Two pivots hold the last segment of a robot thumb: one on the thumb itself, one on the link that bends it. Both use this piece, 2,000 a year.

Datum: outside face of the first cheek, with length measured inward.
- Fork: glass-filled nylon, 11.5 mm over the cheeks with a 6.3 mm gap at the thumb's pivot; the mould's draft makes that 11.2 mm and 6.6 mm at the link's. The hole is 2.5 mm in the first cheek and 2 mm in the second.
- Between the cheeks turns either an aluminium lug 6 mm wide or a stainless link 2.5 mm thick, each with a 2.51 mm bore.
- The joint turns up to 44° on the thumb and 55° on the link, and must stay free after fitting, without the fork being squeezed.
- Load: about 25 N across the pivot.
- Both ends show on the finished thumb.
- It is fitted from one side and never removed.

Strength is no issue: 25 N shared by two sections of about 3 mm² or more is some 4 MPa in shear. Bending is more, as the thin link loads the shank in the middle of the gap: with 8.9 mm between the middles of the cheeks, 25 × 8.9 / 4 = 56 N mm on a section modulus of 1.5 mm³ is 37 MPa. Even soft C260 yields only at about 100 MPa. The questions are wear and a fork that stays open. I turn it in brass C260, which is soft enough to roll over and does not seize in the stainless link, and nickel-plate it.

The shank is 2.48 mm and runs through the first cheek and the gap. At 8.9 mm it steps down to a 1.98 mm tail, and the step lands on the inside of the second cheek. Rolling the tail over therefore clamps that cheek alone and leaves the gap as it was.

The tail's end is hollow with a 0.34 mm wall, so a light tool can spread it into a rim 0.45 mm wide.

The program draws the rivet as set. That rim is 2.9 mm across and would not pass the 2 mm hole, so the piece is turned as a blank with a straight tail, 12.5 mm long under the head. This leaves 1 mm proud of the second cheek: the rim's 1.7 mm³ over the hollow tail's section of 1.75 mm². At the link, where the cheek is thinner, 1.3 mm stands proud and makes a fuller rim.

The head is 4.4 mm across and 0.8 mm high, which spreads the load on the nylon. It has a bevelled edge and a shallow 1.6 mm recess.

CAD program (build123d, mm):

```python
"""Thumb rivet as set, with its tail rolled over. The outside of the first cheek is z = 0, and inward is -Z."""

from build123d import *

PIN, BIG_PIN, ROOT_PIN = 2, 2.5, 4  # ISO 2338 m6, and the seats of the shouldered pivots
TAIL = {PIN: 1.6, BIG_PIN: 2, ROOT_PIN: 2.5}  # a shouldered pivot's thin end
RIVET_PLAY, RIVET_TAPER = 0.02, 0.1  # a rivet's shank and tail under their holes; by so much a side its end tapers, and by half that its shoulder
LEAD_IN = 0.3
THUMB_CHEEKS = (11.5, 6.3)


def outline(points):
    """A closed sketch through (u, v) or (u, v, corner radius)."""
    with BuildSketch() as sketch:
        with BuildLine():
            Polyline(*[p[:2] for p in points], close=True)
        make_face()
        for u, v, *radius in points:
            if radius:
                fillet(sketch.vertices().sort_by_distance((u, v, 0))[0], radius[0])
    return sketch.sketch


def turned(points, at=(0, 0, 0), way=(0, 0, 1), mode=Mode.ADD):
    """Revolves (radius, length) about a line."""
    return revolve(Plane(at, z_dir=way).location * (Plane.XZ * outline(points)), Axis(at, way), mode=mode)


THUMB_RIVET = (BIG_PIN, 4.4, *THUMB_CHEEKS)
RIVET_HEAD, RIVET_EDGE, RIVET_RIM, RIVET_WALL = 0.8, 0.4, (0.45, 0.35), 0.35
RECESS_D, RECESS_DEPTH = 1.6, 0.3  # in the heads on the thumb


def rivet_side(d, head, grip, gap):
    """(radius, length) from the outside of the far cheek to the top of the head, which bears at z = 0."""
    shank, tail, shoulder = (d - RIVET_PLAY) / 2, (TAIL[d] - RIVET_PLAY) / 2, -(grip + gap) / 2
    return [(tail, -grip), (tail, shoulder), (shank - RIVET_TAPER / 2, shoulder), (shank, shoulder + LEAD_IN), (shank, 0),
            (head / 2, 0), (head / 2, RIVET_HEAD - RIVET_EDGE), (head / 2 - RIVET_EDGE, RIVET_HEAD)]


size = THUMB_RIVET
proud = None  # as set; 1 draws the blank to be turned, whose straight tail stands 1 mm proud of the second cheek

side, (width, height) = rivet_side(*size), RIVET_RIM
(r, z), hollow = side[0], TAIL[size[0]] / 2 - RIVET_WALL
if proud:
    end = [(hollow, z - proud), (r - RIVET_TAPER, z - proud), (r, z - proud + LEAD_IN)]
else:
    end = [(hollow, z - height), (r + width, z - height, 0.25), (r + width, z), (r, z)]
with BuildPart() as rivet:
    turned([(0, z + 0.2), (hollow, z + 0.2), *end, *side[1:], (0, RIVET_HEAD)])
    if size == THUMB_RIVET:
        recess = [(0, 0), (RECESS_D / 2, 0), (RECESS_D / 2, RECESS_DEPTH), (0, RECESS_DEPTH + 0.3 * RECESS_D)]
        turned(recess, (0, 0, RIVET_HEAD), (0, 0, -1), Mode.SUBTRACT)

result = rivet.part
```
